On an operator's button panel a thumbwheel switch selects the station, and it needs a label over it with one line of text.

Measured from the switch's centre:
- the switch's frame ends 19.5 mm up;
- the label of the button above begins at 34.75 mm;
- labels on the left and right begin 31.5 mm away.

Those labels are 51 mm wide and 1 mm thick, and the row should look of a piece. No screw or ring is at hand to hold this one, and the sheet behind it must stay tight against coolant. It gets wiped with oily gloves. Twelve machines a year, one each.

There are 15.25 mm between the switch and the next label, so the plate is 14 mm high and centred 27 mm above the switch, which leaves 0.5 mm below and 0.75 mm above. Its width of 51 mm lines up with the labels round it and leaves 6 mm on either side.

It is laser-cut from 1 mm aluminium 5052, which doesn't rust where coolant gets at an edge, then deburred and painted white as a ground for the text. The corners have a 1.5 mm radius, so a glove or rag doesn't catch and lift them.

The plate has no holes. It is glued flat to the panel, since screws would need holes through a sheet that has to keep coolant out, and their heads would take up the room for the text.

CAD program (build123d, mm):

```python
"""Short legend plate, drawn about its own centre, which lies 27 mm above the switch's; its glued back is on z = 0."""

from build123d import *

TAG_T = 1
LEGEND_W = 51
LEGEND_R = 1.5
SHORT_LEGEND_H = 14


def outline_on(plane, corners):
    """A polygon; a third number rounds that corner."""
    with BuildSketch(plane, mode=Mode.PRIVATE) as outline:
        Polygon(*[c[:2] for c in corners], align=None)
        for c in corners:
            if len(c) > 2:
                fillet(outline.vertices().sort_by_distance((*c[:2], 0))[0], c[2])
    return outline.sketch


def slab(corners, start, end, plane=Plane.XY, mode=Mode.ADD):
    """Extrudes an outline between two heights over a plane."""
    extrude(outline_on(plane.offset(start), corners), end - start, dir=plane.z_dir, mode=mode)


def rounded(width, height, r):
    return [(a * width / 2, b * height / 2, r) for a, b in ((-1, -1), (1, -1), (1, 1), (-1, 1))]


with BuildPart() as piece:
    slab(rounded(LEGEND_W, SHORT_LEGEND_H, LEGEND_R), 0, TAG_T)

result = piece.part
```
